- Fixed round the upper tube of a tripod leg, this part carries the leg's folding brace, its clamping knob and a guide screw.
- Datum: the part's top end, on the leg's axis. The tube is 42 mm outside.
- Brace pivot: M6, on the inner side, 45 mm from the axis and 13 mm down. The brace is 24 mm wide and lies against a face 5 mm off the leg's centre plane.
- Knob: M8, on the outer side, 35 mm down. It presses on the sliding inner tube, and when tight its hub stops 37.5 mm from the axis.
- Guide screw: M5, on the inner side, 48 mm down. It runs in the inner tube's keyway.
- Another sleeve starts 60 mm down.
- Loads: a hand-tight knob; the brace only limits the spread of the unloaded stand.
- Outdoor and studio use. 450 a year.

Three fittings at three heights have to hang on one thin tube, so I make one collar for all of them, milled from aluminium 6061 and anodised. It fills the 60 mm available and is bored 42.3 mm, which leaves a thin gap for epoxy.

The body is 52 mm across, which gives the M5 guide screw nearly 5 mm of thread. That is too little for a knob that is tightened every day. So a 22 mm wide boss reaches out to 34 mm from the axis and gives the M8 almost 13 mm of thread, while staying 3.5 mm short of the knob's hub.

On the other side a lug 10 mm thick puts its face where the brace runs. It is only 26 mm high, so the guide screw below it stays within reach. Boss and lug run into the body with 8.5 mm radii that a stout cutter can follow.

CAD program (OpenSCAD, mm):

```openscad
/* Brace collar. */

$fn = 96;

TUBE_PLAY = 0.3;
CLEAR_6 = 6.6;
UPPER_D = 42;
COLLAR_D = 52;
COLLAR_AT = 700;
COLLAR_L = 60;
COLLAR_BOSS = 34;
COLLAR_BOSS_W = 22;
LEG_KNOB_AT = 735;
LUG_W = 10;
LUG_H = 26;
LUG_OUT = 45;
GUIDE_AT = 748;
BRACE_W = 24;
INSIDE_R = 6.5;  // inside corners of milled outlines

lug_l = LUG_OUT + BRACE_W / 2;
eps = 0.01;

// Fills the inside corners between the collar and an arm of width w along +x
module inside_corners(w, r = INSIDE_R + 2) {
    y = w / 2 + r;
    x = sqrt(pow(COLLAR_D / 2 + r, 2) - y * y);
    for (side = [-1, 1])
        difference() {
            polygon([[0, 0], [x, side * y], [x, 0]]);
            translate([x, side * y]) circle(r);
        }
}

module body() {
    translate([0, 0, -COLLAR_L])
        linear_extrude(COLLAR_L) {
            circle(d = COLLAR_D);
            offset(r = 2) offset(delta = -2)
                translate([0, -COLLAR_BOSS_W / 2])
                    square([COLLAR_BOSS, COLLAR_BOSS_W]);
            inside_corners(COLLAR_BOSS_W);
        }
}

module lug() {
    translate([0, 0, -LUG_H])
        linear_extrude(LUG_H)
            mirror([1, 0]) {
                translate([0, -LUG_W / 2]) square([lug_l, LUG_W]);
                inside_corners(LUG_W);
            }
}

module collar_bore() {
    translate([0, 0, -COLLAR_L - eps])
        cylinder(d = UPPER_D + TUBE_PLAY, h = COLLAR_L + 2 * eps);
}

module lug_hole() {
    translate([-LUG_OUT, 0, -LUG_H / 2])
        rotate([90, 0, 0])
            cylinder(d = CLEAR_6, h = LUG_W + 2 * eps, center = true);
}

module knob_hole() {
    translate([UPPER_D / 2 - 1, 0, COLLAR_AT - LEG_KNOB_AT])
        rotate([0, 90, 0])
            cylinder(d = 8, h = COLLAR_BOSS - UPPER_D / 2 + 1 + eps);
}

module guide_hole() {
    translate([-COLLAR_D / 2 - eps, 0, COLLAR_AT - GUIDE_AT])
        rotate([0, 90, 0])
            cylinder(d = 5, h = (COLLAR_D - UPPER_D) / 2 + 1 + eps);
}

difference() {
    union() {
        body();
        lug();
    }
    collar_bore();
    lug_hole();
    knob_hole();
    guide_hole();
}
```
